Needed: the left half of the outer skin of a drone's removable payload module, 60 a year. It continues the fuselage's lines and keeps out rain. The payload's weight runs through a liner inside, not through this skin.

Datum: front edge of the fuselage opening, centre plane, top edge of the opening. Sizes in mm.
- Opening: 440 long, upper corners of 45 radius. The module must drop out freely.
- Outer surface: half width 127 and belly 164 down at 83 aft; 120 and 153 at 383 aft.
- The right half joins it at the centre plane, for good.
- Liner bosses pass through the flank: 13 diameter at 52 and 391 aft, 12 down; 10 diameter at 74, 173, 272 and 371 aft, 97 down. They may stray by 0.3.
- Camera port: 64 clear, on the centre plane, 123 aft.
- Cooling air enters the belly through a filter pad 46 wide and 50 long, centred 53 aft.
- Sun, splash water, -20 to 40 °C.

A large, thin, curved skin that carries little load suits vacuum forming, and ASA stands the sun. The wall is 1.5 mm.

- The halves part on the centre plane, and the surface leans away from it by 1.2°, so the piece leaves its mould.
- The router trims the edge 2.5 inside the opening all round, with 42.5 corners, so the module drops out without rubbing. On the centre plane it stops 0.075 short, half of the bond line.
- Boss holes are 13.8 and 10.8: 0.4 of room all round covers the 0.3 of scatter.
- The camera port is cut as half of a 64 circle.
- Three 10 mm holes, 11 from the centre plane, let air in over the filter pad and let water drain.
- A line 1.5 wide and 0.4 deep is engraved along the flank.

CAD program (CadQuery, mm):

```python
"""Left module shell.

x runs left from the centre plane, y aft from the fuselage's nose tip, z up from the floor; the brief's datum lies at y = 497, z = 395.
"""

import math
import cadquery as cq

HULL_WALL = 1.5
SPLIT = 0.15 / 2  # half of the bond line between two rims, which the trimming leaves a little proud
HULL = [(0, 0, 308, 308, 308, 2, 2), (14, 27, 285, 332, 308, 2, 2.1), (45, 47, 271, 355, 309, 2.05, 2.25),
        (95, 67, 257, 382, 314, 2.1, 2.4), (160, 86, 245, 410, 323, 2.2, 2.55), (250, 104, 235, 437, 339, 2.25, 2.75),
        (350, 116, 230, 458, 358, 2.3, 2.9), (460, 124, 229, 473, 375, 2.3, 3), (580, 127, 231, 482, 384, 2.3, 3.1),
        (720, 126, 235, 482, 386, 2.3, 3.1), (880, 120, 242, 471, 383, 2.3, 3), (1040, 109, 250, 455, 372, 2.3, 2.8),
        (1250, 90, 261, 432, 355, 2.3, 2.6), (1455, 70, 272, 408, 343, 2.3, 2.5), (1620, 53, 283, 386, 335, 2.2, 2.3),
        (1782, 37, 293, 367, 330, 2, 2)]
HULL_DRAFT = math.tan(math.radians(1.2))  # away from the centre plane
BAY_FRONT, BAY_REAR, BAY_TOP, BAY_CORNER, BAY_GAP = 497, 937, 395, 45, 2.5
BAY_SCREWS, BAY_BOSS, TRAY_BOSS = [(549, 383), (888, 383)], 13, 10  # y, z; diameters
BOSS_PLAY = 0.4
TRAY_SCREWS = [(571 + 99 * k, 298) for k in range(4)]
BELLY_SEAM, SEAM_GROOVE, SEAM_FOOT = (530, 904, 306), (1.5, 0.4), (76, 250)  # the module's belly panel: y, y, z; width, depth; x and z where it runs out
PORT_Y, PORT_D = 620, 64  # the camera port in the module's belly
INLETS = [(11, 550 + 15 * k) for k in (-1, 0, 1)]  # they drain too
AIR_HOLE = 10


def rounded(x0, x1, y0, y1, z0, z1, radius):
    return (
        cq.Workplane("YZ", origin=(x0, (y0 + y1) / 2, (z0 + z1) / 2))
        .rect(y1 - y0, z1 - z0)
        .extrude(x1 - x0)
        .edges("|X")
        .fillet(radius)
    )


def row_at(rows, y):
    """The row at y, on smooth curves that leave the nose as a parabola."""
    knots = [math.sqrt(r[0] - rows[0][0]) for r in rows]
    s = math.sqrt(max(y - rows[0][0], 0))
    k = min(sum(knot <= s for knot in knots), len(rows) - 1)

    def slope(i, c):
        a, b = max(i - 1, 0), min(i + 1, len(rows) - 1)
        if i in (a, b):
            return (rows[b][c] - rows[a][c]) / (knots[b] - knots[a])
        p, q = knots[i] - knots[a], knots[b] - knots[i]
        return ((rows[i][c] - rows[a][c]) * q / p + (rows[b][c] - rows[i][c]) * p / q) / (p + q)

    h = knots[k] - knots[k - 1]
    t = (s - knots[k - 1]) / h
    return [(1 + 2 * t) * (1 - t) ** 2 * rows[k - 1][c] + t * (1 - t) ** 2 * h * slope(k - 1, c)
            + t * t * (3 - 2 * t) * rows[k][c] + t * t * (t - 1) * h * slope(k, c) for c in range(1, 7)]


def body_point(y, angle, wall=0):
    """On the left side, wall inside the surface; the angle runs from -90 at the belly to 90 on the back."""
    now, on = row_at(HULL, y), row_at(HULL, y + 0.01)
    half, belly, back = (now[c] + way * wall * math.hypot(1, (on[c] - now[c]) / 0.01) for c, way in enumerate((-1, 1, -1)))
    mid, n = now[3], now[4] if angle > 0 else now[5]
    cos, sin = abs(math.cos(math.radians(angle))), math.sin(math.radians(angle))
    r = (cos ** n + abs(sin) ** n) ** (-1 / n)
    x = half * r * cos
    return cq.Vector(x, y, mid + ((back - mid if angle > 0 else mid - belly) * r - HULL_DRAFT * x) * sin)


def body_section(y, wall=0):
    left = [body_point(y, 9 * k, wall) for k in range(-10, 11)]
    right = [cq.Vector(-p.x, p.y, p.z) for p in left]
    return cq.Wire.assembleEdges([cq.Edge.makeSpline(side, parameters=list(range(21))) for side in (left, right)])


def hull_stations(y0, y1, wall):
    stations = [max(y0, wall + 0.25)]
    while stations[-1] < y1 or len(stations) < 4:
        stations.append(stations[-1] + min(1.2 + 0.4 * stations[-1], 45, (y1 - y0) / 3))
    shrink = (y1 - stations[0]) / (stations[-1] - stations[0])
    return [stations[0] + (y - stations[0]) * shrink for y in stations]


def hull(y0, y1, wall=0):
    """The fuselage's body between two stations, wall inside its surface."""
    return cq.Workplane(obj=cq.Solid.makeLoft([body_section(y, wall) for y in hull_stations(y0, y1, wall)]))


def bay(gap=0):
    return rounded(SPLIT, 200, BAY_FRONT + gap, BAY_REAR - gap, 150, BAY_TOP - gap, BAY_CORNER - gap)


def module_cuts():
    return (
        cq.Workplane("YZ")
        .pushPoints(BAY_SCREWS)
        .circle(BAY_BOSS / 2 + BOSS_PLAY)
        .pushPoints(TRAY_SCREWS)
        .circle(TRAY_BOSS / 2 + BOSS_PLAY)
        .extrude(200)
    )


def belly_seam(grow=0):
    y0, y1, top = BELLY_SEAM
    return rounded(60, 140, y0 - grow, y1 + grow, 150, top + grow, BAY_CORNER + grow)


def make_left_module_shell():
    width, depth = SEAM_GROOVE
    # the belly panel is one with the shell, and its seam is engraved
    seam_room = cq.Workplane(origin=(SEAM_FOOT[0], BAY_FRONT, SEAM_FOOT[1])).box(
        200 - SEAM_FOOT[0], BAY_REAR - BAY_FRONT, 400 - SEAM_FOOT[1], centered=False
    )
    groove = (
        belly_seam(width / 2)
        .cut(belly_seam(-width / 2))
        .intersect(seam_room)
        .cut(hull(BAY_FRONT, BAY_REAR, depth))
    )
    air_holes = cq.Workplane(origin=(0, 0, 200)).pushPoints(INLETS).circle(AIR_HOLE / 2).extrude(60)
    port = cq.Workplane(origin=(0, PORT_Y, 200)).circle(PORT_D / 2).extrude(60)
    return (
        hull(BAY_FRONT - 20, BAY_REAR + 20)
        .cut(hull(BAY_FRONT - 30, BAY_REAR + 30, HULL_WALL))
        .intersect(bay(BAY_GAP))
        .cut(module_cuts())
        .cut(air_holes)
        .cut(port)
        .cut(groove)
    )


result = make_left_module_shell()
```
